- An arm's forearm rolls round a fixed shaft. This gear is fixed on that shaft, and a motor in the forearm drives itself round it, 2.5 times slower than its pinion turns.
- Datum: the top of a stop ring on which the gear rests.
- Shaft end: 8 mm round with two flats 7 mm apart, 5.9 mm long.
- Pinion: 14 teeth, module 0.4, 20°, profile shift +0.25, axis 9.8 mm away. Its teeth stand from 2.6 to 6.1 mm.
- The pinion slides in along the axis at assembly, out of sight.
- A guard with a 15.6 mm bore surrounds the gear. It is open toward the pinion, where the pinion's cap has a flat 7.6 mm from the gear's axis.
- Torque 0.75 N m, 1.05 N m at peak, at 50°/s, in grease: the forearm's 0.6 and 0.9 N m, and 0.15 N m of drag from the shaft's seal.
- One per arm, 300 arms a year.

The ratio asks for 35 teeth, and a profile shift of −0.25 balances the pinion's and keeps the 9.8 mm centres. The tip diameter is 14.6 mm, 0.5 mm clear of the guard and 0.3 mm clear of the cap's flat.

The gear fills the whole 5.9 mm of the shaft's flats, because the pinion only reaches down to 2.6 mm. The upper tooth ends are bevelled by 0.35 mm at their tips, which helps the pinion in unseen. Where tooth meets tooth, the shaft is turned by up to half a pitch, 5°, until they slip past. That leaves 2.95 mm of full tooth in mesh. At peak, 1.05 / 0.007 = 150 N bends a tooth to about 150 / (2.95 × 0.4 × 0.34) = 370 MPa, which case-hardened 16MnCr5 bears well. The 0.34 is the form factor of a tooth thinned by its shift and backlash.

With no hub or shoulder, the hob runs out freely at both ends. The flatted bore has 0.04 mm of play, which retaining compound fills. Between bore and tooth roots 2.4 mm of steel remain.

CAD program (CadQuery, mm):

```python
"""Wrist gear."""

import math
import cadquery as cq


def sin(degrees):
    return math.sin(math.radians(degrees))


def cos(degrees):
    return math.cos(math.radians(degrees))


def tan(degrees):
    return math.tan(math.radians(degrees))


def polar(radius, degrees, centre=(0, 0)):
    return centre[0] + radius * cos(degrees), centre[1] + radius * sin(degrees)


RING_GEAR = (0.4, 35, -0.25, 20)
BACKLASH = 0.03  # off each gear's teeth
STUB_D = 8
STUB_FLATS = 7
WRIST_GEAR_W = 5.9
TOOTH_LEAD_IN = 0.4


def flatted(d, to_flat, length):
    """A round with a flat on both sides."""
    flats = cq.Workplane("XY").rect(2 * to_flat, 2 * d).extrude(length)
    return cq.Workplane("XY").circle(d / 2).extrude(length).intersect(flats)


def tip_d(gear):
    return gear[0] * (gear[1] + 2 + 2 * gear[2])


def teeth(gear, z):
    """Involute teeth in a plane across the gear; one tooth points along x."""
    module, count, shift, angle = gear
    pitch, pressure = module * count / 2, math.radians(angle)
    base, tip, root = pitch * cos(angle), tip_d(gear) / 2, pitch + module * (shift - 1.25)
    thick = module * (math.pi / 2 + 2 * shift * tan(angle)) - BACKLASH

    def flank(radius, side, k):
        roll = math.acos(min(base / radius, 1))
        half = thick / pitch / 2 + math.tan(pressure) - pressure - math.tan(roll) + roll
        return polar(radius, 360 * k / count + side * math.degrees(half))

    start = max(base, root)
    middle = 0.6 * start + 0.4 * tip
    flat = cq.Workplane("XY", origin=(0, 0, z)).moveTo(*flank(root, -1, 0))
    for k in range(count):
        if root < base:
            flat = flat.lineTo(*flank(base, -1, k))
        flat = (
            flat.threePointArc(flank(middle, -1, k), flank(tip, -1, k))
            .threePointArc(polar(tip, 360 * k / count), flank(tip, 1, k))
            .threePointArc(flank(middle, 1, k), flank(start, 1, k))
        )
        if root < base:
            flat = flat.lineTo(*flank(root, 1, k))
        flat = flat.threePointArc(polar(root, 360 * (k + 0.5) / count), flank(root, -1, k + 1))
    return flat.close()


blank = (
    cq.Workplane("XY")
    .circle((tip_d(RING_GEAR) + 0.1) / 2)
    .extrude(WRIST_GEAR_W)
    .faces(">Z")
    .edges()
    .chamfer(TOOTH_LEAD_IN)
)

result = (
    teeth(RING_GEAR, 0)
    .extrude(WRIST_GEAR_W)
    .intersect(blank, clean=True)
    .cut(flatted(STUB_D + 0.04, STUB_FLATS / 2 + 0.02, WRIST_GEAR_W))
)
```
